This cover closes the lower front or rear of a robot; the rear one is also the hatch to a lithium battery and comes off by hand. Heights are from the floor, widths from the centreline and depths from the frame's upright face, which has four rubber grommets for 7.2 mm balls at 135 mm each side, 90 and 127 mm high, which stand 2 mm out of it. The frame's top is at 151 mm. Corner covers meet this one at 235 mm each side, their faces standing 19 mm out at 38 mm height, 47 mm at 125 and 39 mm at 154. A flat light strip stands above 154 mm with its back 10 mm behind the frame's face; it locks the front cover on, and the rear cover carries it. Seen from outside, it runs from the left seam to 183 mm right of the centreline. At the front two brackets, 44 mm wide, stand against its back from 155 mm up, one in the middle and one 150 mm to the right. 600 a year.

Next to a lithium battery the cover should be flame retardant, and 600 a year from one tool supports moulding, so it is PC-ABS V0 with a 3 mm wall. It follows the corners' profile and is 469 mm long where it stands out furthest, which leaves 1 mm at each seam there and 1.2 mm at the lower edge.

Four bosses of 9 mm diameter take thread-forming ball studs, with 20 mm reach in the lower row and 30 mm in the upper. The mould opens 2° above level. That drafts the top ledge, and the bosses lie along the same direction, so they need no slides. At the ledge the cover's two ends run 52 mm along the pull, where square ends would have no draft and would scrape as the mould opens. Each therefore leans in 0.5° toward the frame, which takes 0.5 mm off each end of the ledge's inner edge.

Four upright ribs stiffen the face. They are at most 1.8 mm thick at the root, 60% of the wall, to limit sink marks. The ledge rests over the frame's top. Three tabs, 50 mm wide and 10 mm high, stand on it against the back of the light strip: at the front the strip traps them, at the rear it is bonded to them.

CAD program (CadQuery, mm):

```python
"""Skirt end. x points outward from 36 mm behind the frame's upright face, y to the right seen from outside, and z up from the floor."""

import math
import cadquery as cq

THICK = 4
CORNER_X = 285
CORNER_LEG, SEAM = 50, 1
SEAM_X = CORNER_X - CORNER_LEG
WALL, BLEND, PULL_TILT = 3, 4.5, 2  # the mould opens 2 degrees above level, which drafts the flanges
END_DRAFT = 0.5  # degrees; the cover's two ends narrow toward the frame
LEDGE_Z, SHELL_Z = 154, 323
SKIRT_PANEL = [(55, 38), (83, 125), (75, LEDGE_Z), (23, LEDGE_Z)]
END_CATCHES = (-135, 135)
SKIRT_CATCH_Z = (90, 127)
STUD_REACH = (20, 30)
CATCH_L = 8
BOSS_D = 9
BOSS_PILOT = 4
BOSS_DEPTH = 10.5
BOSS_DRAFT = 1
END_TABS = (-190, -60, 90)
SKIRT_TAB = (50, 10)
RIB_R, RIB_DRAFT = 52, [(45, 0.55), (85, 0.95)]  # the x at which the ribs end, and their half thickness at two values of x
END_RIBS = (-220, -115, 115, 220)
FRAME_R = 36
CATCH_R = FRAME_R + (CATCH_L - THICK) / 2


def beside(path, distance):
    """The path moved to its left, with mitred corners."""
    ways = [(cq.Vector(*b) - cq.Vector(*a)).normalized() for a, b in zip(path, path[1:])]
    lefts = [cq.Vector(-way.y, way.x) for way in ways]
    moved = [
        cq.Vector(*p) + (a + b) * (distance / (1 + a.dot(b)))
        for p, a, b in zip(path, [lefts[0], *lefts], [*lefts, lefts[-1]])
    ]
    return [(p.x, p.y) for p in moved]


def wall_of(path):
    """The section of a cover behind this face; its hem lies along the pull."""
    (r, z), above = path[:2]
    hem = WALL * math.dist((r, z), above) / (above[1] - z)
    drop = hem * math.tan(math.radians(PULL_TILT))
    return [*path, *beside(path, WALL)[:0:-1], (r - hem - drop * (above[0] - r) / (above[1] - z), z - drop)]


def run_of(section, half):
    """A section carried along a straight side."""
    return cq.Workplane("XZ").polyline(section).close().extrude(half, both=True)


def tapered(halves):
    """A tall block, symmetrical about y = 0, from its half widths at two values of x."""
    outline = [*((r, -half) for r, half in halves), *halves[::-1]]
    return cq.Workplane("XY").polyline(outline).close().extrude(SHELL_Z)


# The wall, with its bends rounded and its ends drafted
half = SEAM_X - SEAM / 2
panel = run_of(wall_of(SKIRT_PANEL), half)
for corners, radius in ((SKIRT_PANEL, BLEND), (beside(SKIRT_PANEL, WALL), BLEND - WALL)):
    for r, z in corners[1:-1]:
        panel = panel.edges(cq.selectors.NearestToPointSelector((r, 0, z))).fillet(radius)

face_r = SKIRT_PANEL[1][0]
ends = [(r, half - (face_r - r) * math.tan(math.radians(END_DRAFT))) for r in (0, face_r)]
panel = panel.intersect(tapered(ends))

# Ribs
in_wall = beside(SKIRT_PANEL, WALL / 2)[:3]
rib = run_of([*in_wall, (RIB_R, LEDGE_Z - WALL / 2), beside(SKIRT_PANEL, WALL)[0]], 1).intersect(tapered(RIB_DRAFT))
for along in END_RIBS:
    panel = panel.union(rib.translate((0, along, 0)))

# A boss from each stud's seat to the wall, with its pilot hole; room is all that lies behind the middle of the wall
room = run_of([*in_wall, (0, in_wall[-1][1]), (0, in_wall[0][1])], SEAM_X)
pull = cq.Vector(math.cos(math.radians(PULL_TILT)), 0, math.sin(math.radians(PULL_TILT)))
for z, reach in zip(SKIRT_CATCH_Z, STUD_REACH):
    for along in END_CATCHES:
        seat = cq.Vector(CATCH_R, along, z) + pull * reach
        boss = (
            cq.Workplane(cq.Plane(origin=seat, xDir=(0, 1, 0), normal=pull))
            .circle(BOSS_D / 2)
            .extrude(2 * BOSS_DEPTH, taper=-BOSS_DRAFT)
            .intersect(room)
        )
        pilot = cq.Solid.makeCone(BOSS_PILOT / 2, BOSS_PILOT / 2 - 0.1, BOSS_DEPTH, seat, pull)
        panel = panel.union(boss).cut(cq.Workplane(obj=pilot))

# Tabs
tabs = (
    cq.Workplane("YZ", origin=(SKIRT_PANEL[-1][0], 0, 0))
    .pushPoints([(along, LEDGE_Z + (SKIRT_TAB[1] - 2) / 2) for along in END_TABS])
    .rect(SKIRT_TAB[0], SKIRT_TAB[1] + 2)
    .extrude(WALL, taper=PULL_TILT)
)

result = panel.union(tabs)
```
